Belt tension on our camera gantry's boom is set by pushing the idler's plate along the boom. Design the fixed piece that it is pushed from.

- The boom's front face has two 8 mm T-slots, 25 mm above and below its centre line. M5 slot nuts are in stock.
- The idler plate is 12 mm thick and lies on the same face. Its near edge is 82 mm tall, centred on the boom, and needs pushing in its middle.
- Push: 600 N while tensioning. After that the plate's own screws hold it.
- The belt passes in front; its near edge is 33.5 mm from the boom's face.
- The fitter has a hex key and a spanner, and works outdoors.

Quantity: 30 a year.

A plain bar across both slots does it: 14 x 14 mm and 76 mm long, milled from 6061 so that it won't rust on the aluminium boom. At this quantity a plain drilled bar beats any shaped bracket.

Two M5 screws go through it into slot nuts at ±25 mm. At about 3 kN of clamp each and friction of 0.2 they hold 1.2 kN, twice the push.

The jacking thread, M5, runs lengthwise to the boom through the middle of the bar, 7 mm off the boom's face. That lands the screw's tip within the idler plate's 12 mm edge, and keeps the tilting moment down to 4 N m. The full 14 mm is threaded, which suits aluminium and a screw that is turned under load. With its screw heads the block stands 19 mm off the boom, so the belt passes 14.5 mm clear.

The part in CadQuery (millimetres):

```python
"""Jack block, in its place on the boom.

The boom's centre line is y = z = 0, with z up, and its front face lies at y = -25.
x runs along the boom from the axis that it slews on; the tip points to -x.
"""

import cadquery as cq

BOTH = (-1, 1)
BOOM_W = 50
BOOM_SLOT = 25
JACK_X, JACK_T = -2179, 14
JACK_SCREW_CLEARANCE = 5.5
TENSION_SCREW_D = 5

jack = (
    cq.Workplane("XY", origin=(JACK_X, -BOOM_W / 2 - JACK_T / 2, 0))
    .box(JACK_T, JACK_T, 76)
    # Clearance holes for the jack screws
    .faces("<Y")
    .workplane(centerOption="CenterOfBoundBox")
    .pushPoints([(0, s * BOOM_SLOT) for s in BOTH])
    .hole(JACK_SCREW_CLEARANCE)
    # Thread for the tension screw, through the block
    .faces(">X")
    .workplane(centerOption="CenterOfBoundBox")
    .hole(TENSION_SCREW_D)
)

result = jack
```
